Three button cells in a toddler's book are kept in by this piece, which an adult opens with a screwdriver. Take the middle cell as origin, x toward the hooked end, z inward from the book's back. The opening is 33.6 x 45.6 mm with 2.3 mm corners, centred at x = -7, with a ledge at z = 1.5. At x = 9.8 its edge is a lip 1.4 mm thick; behind it are slots from z = 1.4 to 2.5, reaching x = 12: two 6.6 mm wide at y = ±7.5, two 3.6 mm wide at y = ±20.5. At x = -18 a 7.6 mm hole, 3 mm deep, surrounds an M2 screw with a head of 4 x 1.6 mm and a 1.5 mm waist, which must stay in this piece. Cells at y = 0 and ±15 push out with about 9 N in all, and a 90 N pull must not free one. Nothing may stand proud. 20,000 a year.

The danger is an edge that lifts beside an outer cell. So the plate, 33 x 45 x 1.4 mm in ABS, hooks in with four tongues: two 6 mm wide near the middle, and two 3 mm wide at the corners. Each is 1 mm thick and reaches about 1.7 mm behind the lip. Corner radii of only 2 mm leave room for the outer pair.

The plate lies 0.3 mm below the back. The cells' push may lift its edges beside the outer cells by about 0.2 mm, which leaves them about 0.1 mm below the back. On the brief's ledge the same plate would lie only 0.1 mm down, and those edges would end about 0.1 mm proud. So the designers of the housing and the contacts are asked for a seat 0.2 mm deeper into the book: the ledge at z = 1.7, the slots from z = 1.6 to 2.7, and the screw's hole 3.2 mm deep. The nut, the floors of the cells' wells and the points where the contacts touch the cells move in by the same 0.2 mm. The 90 N pull has to be tested.

A 7 mm boss takes the screw. The 4.4 mm counterbore sinks the head to 0.4 mm below the back. The 1.7 mm hole under it is smaller than the M2 thread, which is driven through once; then the waist turns freely and the screw can't fall out.

Everything draws in one direction, so a two-plate mould is enough.

CAD program (FreeCAD, mm):

```python
"""Battery door."""

import math

import FreeCAD as App
import Part
from FreeCAD import Vector

DECK_T = 1
DRAFT = 3
DOOR_X = -7
DOOR_L = 33
DOOR_W = 45
DOOR_T = 1.4
DOOR_R = 2
DOOR_Z = 0.3  # the door is sunk this far into the cover, as its edges may lift by 0.2; its tongues have 0.1 of play
TONGUE_L, TONGUE_W, CORNER_TONGUE_W = 4, 6, 3  # those at the corners keep the door's edges shut over the outer cells
SCREW_X, SCREW_SEAT, SCREW_BOSS_D, SCREW_BOSS_H = -18, 2, 7, 3.2
HEAD_HOLE = 4.4
KEEP_HOLE = 1.7
CELL_PITCH = 15
LEDGE = DOOR_Z + DOOR_T
DOOR_END = DOOR_X + DOOR_L / 2
TONGUES = [(CELL_PITCH, TONGUE_W), (DOOR_W - 2 * DOOR_R, CORNER_TONGUE_W)]  # pitch and width of each pair

door = Part.makeBox(DOOR_L, DOOR_W, DOOR_T, Vector(DOOR_X - DOOR_L / 2, -DOOR_W / 2, DOOR_Z))
door = door.makeFillet(DOOR_R, [e for e in door.Edges if e.BoundBox.ZLength > DOOR_T / 2])

bosses = []
for pitch, width in TONGUES:  # the tongues hook behind the opening's lip
    for y in (-pitch / 2, pitch / 2):
        corner = Vector(DOOR_END - TONGUE_L / 2, y - width / 2, LEDGE)
        bosses.append(Part.makeBox(TONGUE_L, width, DECK_T, corner))

boss_h = SCREW_BOSS_H - LEDGE
boss_r = SCREW_BOSS_D / 2
boss_top_r = boss_r - boss_h * math.tan(math.radians(DRAFT))
bosses.append(Part.makeCone(boss_r, boss_top_r, boss_h, Vector(SCREW_X, 0, LEDGE)))
door = door.multiFuse(bosses)

screw = Vector(SCREW_X, 0, 0)
door = door.cut(Part.makeCylinder(HEAD_HOLE / 2, SCREW_SEAT, screw))
door = door.cut(Part.makeCylinder(KEEP_HOLE / 2, SCREW_BOSS_H + 1, screw))

result = door.removeSplitter()
Part.show(result)
```
